Beside a vehicle's steel side wall runs a water pipe of 42.4 mm outside diameter, with its axis 42 mm from the wall's face. A fire hose hangs on the pipe's rear end, and its sideways and downward pull puts up to 530 N on a support partway along. The pipe must be able to slide lengthwise through the support, because it is pushed in from the stern and later drawn back a little onto its seals. On the side away from the wall there are 63 mm from the pipe's axis to the next part. The place is wet and open to the weather; the works needs 40 supports a year.

A plate standing square to the pipe, with a hole in it, holds the pipe up, down and sideways and leaves it free lengthwise. The hole is 43.4 mm, so the pipe slides with 1 mm of play.

The plate is 64 mm high and reaches from the wall to 30 mm beyond the pipe's axis, which leaves at least 8 mm of metal round the hole. At 4 mm thickness the weld to the wall is hardly loaded: the rounded corners leave 56 mm of straight edge on the wall, and 530 N × 42 mm on a 4 × 56 mm section is 11 MPa.

It is a single laser cut from S235, the wall's own steel, with 4 mm corner radii, and is painted after welding.

CAD program (CadQuery, mm):

```python
"""Pipe stay."""

import cadquery as cq

BODY_REAR = -720
NOTCH = [(BODY_REAR, 370), (-400, 370), (-110, 230)]
PIPE_PLAY = 1
SMALL = (42.4, 3.2)
SMALL_W = 328
STAY_T = 4


def window(x0, x1, y0, y1, radius):
    """A flat shape with rounded corners."""
    return (
        cq.Sketch()
        .push([((x0 + x1) / 2, (y0 + y1) / 2)])
        .rect(x1 - x0, y1 - y0)
        .reset()
        .vertices()
        .fillet(radius)
        .reset()
    )


stay = (
    cq.Workplane("XY")
    .placeSketch(window(-30, NOTCH[0][1] - SMALL_W, -32, 32, 4))
    .extrude(STAY_T)
    .cut(cq.Workplane("XY").circle((SMALL[0] + PIPE_PLAY) / 2).extrude(STAY_T))
)

result = stay
```
